Each flipper of our rover is a belt round a large wheel and a tip idler, held between two plates. Yours is the one nearer the hull, and we need twenty a year.

Datum: hub axis, x toward the tip. The tip axis is at x 319. The belt's inner face runs at radius 65.5 round the hub and 40 round the tip, and the plate lies inside it. At the hub it carries a bearing housing with a 48 mm spigot, a 66 mm flange on the roller side and four M3 threads at 45° on a 58 mm circle.

Six roller pins with M4 threads tie it to the other plate: x 98, y ±38.7; x 168, y ±33.1; x 238, y ±27.5. At the tip a 20 mm cam turns in the plate and moves a flange 2.5 mm each way along x; the flange has four M4 threads on a 48 mm circle, on the axes.

Passing nuts stand 6 mm from the roller face. Worst tip load is 204 N, outdoors.

The outline follows the belt from inside: 64.5 mm radius at the hub, 36.5 at the tip, joined by tangents. The inner end of the cam's travel sets the tip: the belt's inner face then stands at x 356.5 and the plate reaches 355.5, which leaves 1 mm. A 38 mm tip would reach 357 and dig 0.5 mm into the belt. The outer plate runs inside the same belt, so its designer is asked for the same 36.5 mm tip. A flat shape with many holes, twenty a year, suits laser cutting, and 3 mm 6061 leaves 3 mm to the passing nuts. The M3 holes are countersunk so that their heads don't use up that gap.

No torque enters at this hub, because the plate swings on its bearing and the pins tie it to its partner. That allows a long teardrop window, from a 24 mm radius near the hub to 2 mm near the tip. It starts at x 38, 5 mm beyond the housing's flange, and leaves the pin holes in broad side strips.

The 48 mm hole is bored after cutting, since it centres the bearing. At the tip, four slots 4.5 mm wide let the flange slide 2.5 mm each way before its screws clamp it. The 20 mm hole between them stays round for the cam.

The part in CadQuery (millimetres):

```python
"""Inner flipper plate."""

import math
import cadquery as cq

CLEAR = {3: 3.4, 4: 4.5}
SINK = {3: 6.8}
LUG_PITCH = 20
CORD = 1.35
FLIPPER_TEETH = 21
FLIPPER_R = round(FLIPPER_TEETH * LUG_PITCH / math.tau - CORD, 1)
HOUSING = dict(spigot=48, circle=58)
INNER_PLATE_T = 3
FLIPPER_L, PLATE_HUB_R, PLATE_TIP_R = 319, 64.5, 36.5  # the tip clears the belt by 1 mm with the cam fully in
WINDOW = (62, 24, 276, 2)  # centre and radius of each end
TIP_HOLE, TIP_CIRCLE = 20, 48
TIP_CAM = dict(throw=2.5)
IDLER = dict(r=40)
ROLLER = dict(d=38)
BELT_LEAN = math.asin((FLIPPER_R - IDLER["r"]) / FLIPPER_L)
ROLLERS = [(x, side * (FLIPPER_R - x * math.sin(BELT_LEAN) - ROLLER["d"] / 2 - 0.1) / math.cos(BELT_LEAN)) for x in range(98, 239, 70) for side in (1, -1)]


def polar(r, degrees, about=(0, 0)):
    return (about[0] + r * math.cos(math.radians(degrees)), about[1] + r * math.sin(math.radians(degrees)))


def circle_of(d, count, start=0, about=(0, 0)):
    return [polar(d / 2, start + 360 * k / count, about) for k in range(count)]


def teardrop(a, ra, b, rb):
    """Two circles and their outer tangents."""
    way, spread = math.degrees(math.atan2(b[1] - a[1], b[0] - a[0])), math.degrees(math.acos((ra - rb) / math.dist(a, b)))
    a0, a1, b0, b1 = polar(ra, way + spread, a), polar(ra, way - spread, a), polar(rb, way + spread, b), polar(rb, way - spread, b)
    return (
        cq.Workplane("XY")
        .moveTo(*a0)
        .threePointArc(polar(ra, way + 180, a), a1)
        .lineTo(*b1)
        .threePointArc(polar(rb, way, b), b0)
        .close()
    )


TIP_SCREWS = circle_of(TIP_CIRCLE, 4, 0, (FLIPPER_L, 0))

t = INNER_PLATE_T
plate = teardrop((0, 0), PLATE_HUB_R, (FLIPPER_L, 0), PLATE_TIP_R).extrude(t)
window = teardrop((WINDOW[0], 0), WINDOW[1], (WINDOW[2], 0), WINDOW[3]).extrude(t)

result = (
    plate.cut(window)
    .faces(">Z")
    .workplane(origin=(0, 0, t))
    .pushPoints([(FLIPPER_L, 0)])
    .hole(TIP_HOLE)
    .pushPoints(TIP_SCREWS)
    .slot2D(2 * TIP_CAM["throw"] + CLEAR[4], CLEAR[4])
    .cutThruAll()
    .pushPoints(ROLLERS)
    .hole(CLEAR[4])
    .pushPoints([(0, 0)])
    .hole(HOUSING["spigot"])
    .pushPoints(circle_of(HOUSING["circle"], 4, 45))
    .cskHole(CLEAR[3], SINK[3], 90)
)
```
